This is the front right leg of a wheeled toy spider. It swings fore and aft at 220 cycles a minute and never touches the floor. Origin: hip centre; x to the tail, y outward, z up, mm.

- Hip: a fixed upright post from z -3.6 to 3.6, 2.2 thick at the top, with 0.7 degrees of draft. The leg drops on from above, onto a floor at z -3.6; a deck at z 3.6 then shuts it in.
- Drive: a plate at z 2.4 to 3.5 slides ±1 along x. Its slot, 2.4 wide and 2.8 long in y, is centred at y -6. The left leg will be this one mirrored, driven by a like plate at z -2.4 to -3.5.
- Body opening: x -3.2 to 2.3, z -3.6 to 2.6, in a wall about 3 to 4 out.
- The foot belongs about 35 forward and 24 out, where the floor is at z -4.6.

A child may push the foot sideways with 3 N. It should look jointed. 60,000 a year.

Nothing in this leg has to bend, so it is one rigid ABS moulding with joints only in its shape: segments that swell and step down, and a groove round the thigh.

A 4.4 mm sleeve, 7 mm long, stands on the post with 0.15 mm of play and follows its draft. A 6 mm lever turns the 1 mm stroke into 9.6 degrees each way.

Three newtons at the toe, 42.5 mm from the hip, put 21 N on the lever's pin. The lever is 4.7 mm high and 3.1 mm wide where it leaves the sleeve: 21 x 3.8 / 7.6 = 11 MPa. The pin is 2.2 mm thick. It stands out above and below, so the mirrored leg can be driven from underneath.

The ankle is 2 mm thick at its thinnest, 10 mm from the toe. It sees about 38 MPa, close to yield, so a test must confirm it. The shin's waist has a radius of 1.5 mm. With 1.3 mm it would be 2.6 by 2.3 mm at 21 mm from the toe, and 3 x 20.7 / 1.37 = 45 MPa is at ABS's yield. With 1.5 mm that place sees 30 MPa, and the waist's upper end, 24.5 mm from the toe, sees the most: 3 x 24.5 / 2.05 = 36 MPa. The segment above the shin leaves the thigh 35 mm from the toe, with a radius of 1.8 mm. With 1.6 mm it would be at yield too, if the whole load bends it: 3 x 35.1 / 2.32 = 45 MPa. With 1.8 mm this is 3 x 35.1 / 3.31 = 32 MPa, and the step down from the thigh is still up to 0.2 mm, as deep as the groove. The thick parts of the thigh are slightly oval, to stay thin enough to mould.

CAD program (build123d, mm):

```python
"""Right first leg, drawn about its hip and turned to reach out along Y; turn it +38 degrees about Z to put it in place.

The places in LEGS count from the middle of the body, where this hip is at (-10.2, 15.6, 0).
"""

import math
from functools import cache
from build123d import *

DRAFT = 0.7
PLAY = 0.2  # running clearance, across
LEAD_IN = 0.3
HIP_Y, HIP_PITCH = 15.6, 6.8
HIP_D, HIP_POST_D, HIP_PLAY, HIP_HALF = 4.4, 2.2, 0.15, 3.5  # each leg's sleeve, and the belly's post that it turns on
LEVER, LEVER_BAR, PIN_D, COLLAR_D = 6, (3.6, 4.7), 2.2, 2.5  # the bar's width at the hip and its height
LIMB_BEND, THIGH_SPANS = 3.6, 5
THIGH_SEAMS, THIGH_MARKS = {1: 0.62, 4: 0.38}, {1: (0.36, 0.48)}  # how far along the thigh; the legs don't part there
GROOVE, MARK_D = (0.3, 0.2), 1.5  # width, depth
LIMB_ROUND = 1.9  # sections above this radius are a little oval, to stay thin enough to mould
LEGS = {  # heading from +Y toward the tail; the thigh's corners; knee to toe; radii along each of the five segments
    1: dict(heading=-38, thigh=[(-11, 23, -2), (-14.5, 26, 19.5), (-19, 27.5, 21)], joints=[(-26, 30.5, 19.5), (-36, 34.5, 14.5), (-40, 36.5, 4), (-45, 40, 1)],
            radii=[(1.8, 2.1, 2.5, 2.6, 2.2, 1.7, 1.7, 2), (1.8, 1.8, 1.9, 2), (1.6, 1.5, 1.5, 1.7), (1.3, 1.2, 1, 1.5), (1.1, 1.4, 1.2, 1)]),
    2: dict(heading=-15, thigh=[(-3.6, 23, -2), (-5, 23.8, 23.5), (-7, 26.5, 27)], joints=[(-10, 33, 28.5), (-14, 43.5, 22.5), (-18.5, 51.5, 8), (-20, 58.5, 4.5)],
            radii=[(1.8, 2.2, 2.5, 2.4, 2.1, 1.8, 1.8, 2.2), (1.8, 2.1, 2.3, 2.4), (2, 2, 1.8, 2.1), (1.7, 1.6, 1.3, 1.8), (1.3, 1.7, 1.4, 1.1)]),
    3: dict(heading=26, thigh=[(3.6, 23, -2), (9, 23.3, 22), (10.3, 25.5, 26)], joints=[(13, 33, 29), (18.5, 45, 27.5), (29, 53, 13), (38.5, 58.5, 6.5)],
            radii=[(1.8, 2.2, 2.5, 2.4, 2.1, 1.8, 1.8, 2.4), (1.9, 2.3, 2.7, 2.5), (2.1, 2.2, 2, 2.4), (1.9, 1.7, 1.3, 2), (1.4, 1.6, 1.4, 1.3)]),
    4: dict(heading=42, thigh=[(11, 23, -2), (16.5, 22, 21.5), (19.5, 23, 24)], joints=[(26.5, 25.8, 24), (37.5, 33.5, 21.5), (51, 38, 12), (58.5, 39, 16)],
            radii=[(1.8, 2.2, 2.7, 2.6, 2.1, 1.6, 1.5, 2), (1.6, 2.1, 2.5, 2.5), (2, 2, 1.8, 2), (1.5, 1.3, 1.1, 1.6), (1.2, 1.3, 1.4, 1.3)]),
}
CARRIER_Z = (2.4, 3.5)


def post(at, way, d, length, draft=DRAFT):
    """A round post of diameter d at its free end, thickening along way."""
    plane = Plane(at, z_dir=way)
    return Solid.make_cone(d / 2, d / 2 + length * math.tan(math.radians(draft)), length, plane) if draft else Solid.make_cylinder(d / 2, length, plane)


def loop(points):
    return Wire([Edge.make_spline([Vector(p) for p in points], periodic=True, parameters=list(range(len(points) + 1)))])


def blend(values, t):
    """The value at t (0 to 1) on a smooth curve through evenly spaced values that never overshoots them."""
    k = min(int(t * (len(values) - 1)), len(values) - 2)
    u, rises = t * (len(values) - 1) - k, [b - a for a, b in zip(values, values[1:])]
    slopes = [rises[0], *(2 * p * q / (p + q) if p * q > 0 else 0 for p, q in zip(rises, rises[1:])), rises[-1]]
    return values[k] + rises[k] * u * u * (3 - 2 * u) + slopes[k] * u * (1 - u) ** 2 - slopes[k + 1] * u * u * (1 - u)


def hip_x(n):
    return (n - 2.5) * HIP_PITCH


DOWN = (0, 0, -1)


def limb_point(limb, root, p):
    return (Vector(p) - Vector(root)).rotate(Axis.Z, limb["heading"])


def thigh_path(limb, root):
    with BuildLine():
        thigh = FilletPolyline((0, 0, 0), *(limb_point(limb, root, p) for p in limb["thigh"]), radius=LIMB_BEND)
    return thigh


def limb_sections(limb, root):
    """Centre, direction across and radius of each section, span by span. All sections contain X, the mould's pull."""
    thigh = thigh_path(limb, root)
    joints = [limb_point(limb, root, p) for p in (limb["thigh"][-1], *limb["joints"])]
    chords = [(b - a).normalized() for a, b in zip(joints, joints[1:])]
    ways = [thigh % 1, *((a + b).normalized() for a, b in zip(chords, chords[1:])), chords[-1]]
    leads = [max((b - a).length / 4, 2.5) for a, b in zip(joints, joints[1:])]
    paths = [thigh, *(Edge.make_bezier(a, a + u * lead, b - v * lead, b) for a, b, u, v, lead in zip(joints, joints[1:], ways, ways[1:], leads))]
    steps, spans = [(1 - math.cos(k * math.pi / 6)) / 2 for k in range(7)], []
    for path, radii in zip(paths, limb["radii"]):
        count = THIGH_SPANS if path is thigh else 1
        spans += [[(path @ t, path % t, blend(radii, t)) for t in ((k + step) / count for step in steps)] for k in range(count)]
    toe, way, r = spans[-1][-1]
    spans.append([(toe + way * r * math.sin(a), way, r * math.cos(a)) for a in (step * math.radians(78) for step in steps)])
    return [[(at, Vector(1, 0, 0).cross(way).normalized(), r) for at, way, r in span] for span in spans]


def half_thickness(r):
    return min(r, LIMB_ROUND + (r - LIMB_ROUND) / 3)


def limb_segments(limb, root):
    """Each segment swells toward its end and steps down to the next, which makes the rings at the joints."""
    turns = [k * math.pi / 5 for k in range(10)]
    ring = lambda at, across, r: loop([at + Vector(half_thickness(r) * math.cos(t), 0, 0) + across * r * math.sin(t) for t in turns])
    return [Solid.make_loft([ring(*section) for section in span]) for span in limb_sections(limb, root)]


def thigh_seam(n):
    """The cut for the groove round a thigh."""
    path, t, (width, depth) = thigh_path(LEGS[n], (hip_x(n), HIP_Y, 0)), THIGH_SEAMS[n], GROOVE
    r = blend(LEGS[n]["radii"][0], t)
    with BuildPart() as groove:
        with BuildSketch(Plane(path @ t, (1, 0, 0), path % t)):
            Circle(r + 0.5)
            Ellipse(half_thickness(r) - depth, r - depth, mode=Mode.SUBTRACT)
        extrude(amount=width / 2, both=True)
    return groove.part


def thigh_mark(n, t):
    """The cut for a round dimple in a thigh's front."""
    at, r = thigh_path(LEGS[n], (hip_x(n), HIP_Y, 0)) @ t, blend(LEGS[n]["radii"][0], t)
    return post(at - Vector(half_thickness(r) - 1.5 * GROOVE[1], 0, 0), (-1, 0, 0), MARK_D, 1, 10)


def lever_end(n):
    return Vector(0, -LEVER, 0).rotate(Axis.Z, LEGS[n]["heading"])


def lever_pin(at):
    """A collar with a pin at each end. It is flush with the lever's bar, on which the plate that drives this leg rests."""
    half, tip, r = LEVER_BAR[1] / 2, CARRIER_Z[1] - PLAY / 2, PIN_D / 2
    with BuildPart() as pin:
        with BuildSketch(Plane.XZ):
            upper = [(COLLAR_D / 2, half), (r, half), (r, tip - LEAD_IN), (r - LEAD_IN, tip), (0, tip)]
            Polygon(*((x, -z) for x, z in reversed(upper)), *upper, align=None)
        revolve(axis=Axis.Z)
    return pin.part.moved(Location(at))


def hip_bore():
    """What is cut for a hip's post: it has the post's draft, and a lead-in below."""
    d = HIP_POST_D + HIP_PLAY
    return post((0, 0, HIP_HALF), DOWN, d, 2 * HIP_HALF).fuse(post((0, 0, LEAD_IN - HIP_HALF), DOWN, d, LEAD_IN, 45))


@cache
def make_leg_right(n):
    with BuildPart() as leg:
        add(limb_segments(LEGS[n], (hip_x(n), HIP_Y, 0)))
        if n in THIGH_SEAMS:
            add([thigh_seam(n), *(thigh_mark(n, t) for t in THIGH_MARKS.get(n, ()))], mode=Mode.SUBTRACT)
        # the sleeve that stands on the hip's post, and the lever whose pin runs in the driving plate's slot
        Cylinder(HIP_D / 2, 2 * HIP_HALF)
        with BuildSketch():
            root, tip = LEVER_BAR[0] / 2, COLLAR_D / 2 - 0.1
            Polygon((-root, 0), (-tip, -LEVER), (tip, -LEVER), (root, 0), rotation=LEGS[n]["heading"], align=None)
        extrude(amount=LEVER_BAR[1] / 2, both=True)
        add(lever_pin(lever_end(n)))
        add(hip_bore(), mode=Mode.SUBTRACT)
    return leg.part


result = make_leg_right(1)
```
